This rotor moves at least 45 m³/h through a filter at about 2,950 rpm. Measure from its inlet face along the air. It turns in a bore of about 115 mm, with a fixed grid 2 mm ahead of it and the motor base and spokes from 31.5 mm. A 3 mm steel shaft starts at 1 mm, with a 3.2 mm knurl up to 6 mm; a spring of 4.4 mm diameter must bear at 7 mm with 4 N. The motor's steel cup, 47.2 mm across and 24.4 mm high, has its closed end at 1.6 mm, with a central hole of 10 mm and three holes of 2.2 mm on a 14 mm radius. It drives with about 0.02 N·m and must run true. Motor heat reaches the hub. Make 60,000 a year.

A stiff, heat-resistant plastic moulded straight round the shaft keeps the blades true to it: PBT with 30% glass. Seven blades each cover 46° of their 51.4° pitch. They do not overlap, so the mould opens along the axis. They climb 20 mm, which at 2,950 rpm is an advance of 7.7 m/s without slip. The flow needs 1.6 m/s, and the rest is in hand for pressure. About 1 mm is left to the bore at the trailing edge.

The hub is 51 mm across, with a wall of about 1.3 mm round the cup. A straight band, 0.09 mm under the cup's diameter, centres it, and seven ribs guide it in. Three 2 mm studs pass through the cup and are staked hot to 4 mm heads. Each carries only 0.02 / 0.014 / 3 = 0.5 N. A central boss grips the shaft's knurl and ends at 7 mm as the spring's seat.

The part in CadQuery (millimetres):

```python
"""Impeller. With the heads of its studs staked over the yoke; as moulded, head is STUD_D."""

import cadquery as cq

TUBE_Z = -25
SHAFT_L, SHAFT_Z, JOURNAL_D, KNURL_D, KNURL_L = 34, -35, 2.99, 3.2, 5
SPRING_L = 4
YOKE_D = 47.2
YOKE_T = 1.2
YOKE_H = 24.4
YOKE_BEND = 2.5
YOKE_SEAT = YOKE_D - 0.09
STUD_D = 2
STUD_HEAD = 4
STUD_HEAD_H = 0.8
HUB_R, HUB_H, HUB_T, HUB_Z, TIP_R = 25.5, 30.5, 1.6, -36, 56.7  # hub
BLADES = 7
BLADE_STATIONS = [(46, 3), (30, 8), (15, 14.5), (0, 23)]  # angle and height, from leading to trailing edge


def level(z):
    return cq.Workplane("XY", origin=(0, 0, z))


def cone(bottom, top, height, z=0, turn=0):
    """A cone standing at height z, its seam turned about the axis."""
    solid = cq.Solid.makeCone(bottom, top, height, cq.Vector(0, 0, z))
    return cq.Workplane(obj=solid).rotate((0, 0, 0), (0, 0, 1), turn)


def blade_loft(below, above):
    """A solid through the blade's stations; below and above are its reach from the camber line, at root and tip."""
    sections = []
    for angle, z in BLADE_STATIONS:
        section = (
            cq.Workplane("XZ")
            .polyline([(HUB_R - 3, z - below[0]), (TIP_R + 2, z - below[1]), (TIP_R + 2, z + above[1]), (HUB_R - 3, z + above[0])])
            .close()
        )
        sections.append(section.val().rotate(cq.Vector(0, 0, 0), cq.Vector(0, 0, 1), angle))
    blade = cq.Workplane(obj=cq.Solid.makeLoft(sections))
    return blade.intersect(cone(TIP_R - 0.4, TIP_R, HUB_H, turn=180))


def blade_lee():
    """The room downstream of one blade."""
    return blade_loft((0, 0), (HUB_H, HUB_H))


def around(part):
    """The part repeated for every blade."""
    return cq.Workplane("XY").polarArray(0, 0, 360, BLADES).eachpoint(part.val())


def make_shaft():
    return level(0).circle(JOURNAL_D / 2).extrude(SHAFT_L).union(level(0).circle(KNURL_D / 2).extrude(KNURL_L))


head = STUD_HEAD

blade, inside = blade_loft((1.4, 0.8), (1.4, 0.8)), YOKE_D / 2 + 0.2
# behind a blade the hub is drafted the other way
pad = cone(HUB_R + 0.5, HUB_R + 0.1, HUB_H, turn=180).intersect(blade_lee())
seat, foot = YOKE_SEAT / 2, HUB_T + YOKE_BEND + YOKE_T
# a straight band centres the yoke and ribs guide it
band = (
    cq.Workplane("XZ")
    .polyline([(seat - 0.5, HUB_T), (seat, foot - 0.3), (seat, foot + 2.5), (inside + 0.5, foot + 2.5), (inside + 0.5, HUB_T)])
    .close()
    .revolve(360, (0, 0, 0), (0, 1, 0))
)
lining = (
    level(foot)
    .polarArray(inside, 10, 360, BLADES)
    .rect(1.4, 1.2)
    .extrude(YOKE_H / 2)
    .cut(cone(seat + 0.03, seat + 0.16, YOKE_H / 2, z=foot))
    .union(band)
)
impeller = (
    cone(HUB_R - 0.4, HUB_R, HUB_H, turn=-3)
    .faces("<Z")
    .edges()
    .fillet(1.4)
    .union(around(blade))
    .union(around(pad))
    .cut(cone(inside, inside + 0.35, HUB_H - HUB_T, z=HUB_T))
    .union(cone(3.6, 3.4, TUBE_Z - SPRING_L - HUB_Z - HUB_T, z=HUB_T))
    .union(lining)
)
for d, z, height in ((STUD_D, HUB_T, YOKE_T), (head, HUB_T + YOKE_T, STUD_HEAD_H * (STUD_HEAD / head) ** 2)):
    impeller = impeller.union(level(z).polarArray(14, 0, 360, 3).circle(d / 2).extrude(height))
impeller = impeller.cut(make_shaft().translate((0, 0, SHAFT_Z - HUB_Z)))

result = impeller
```
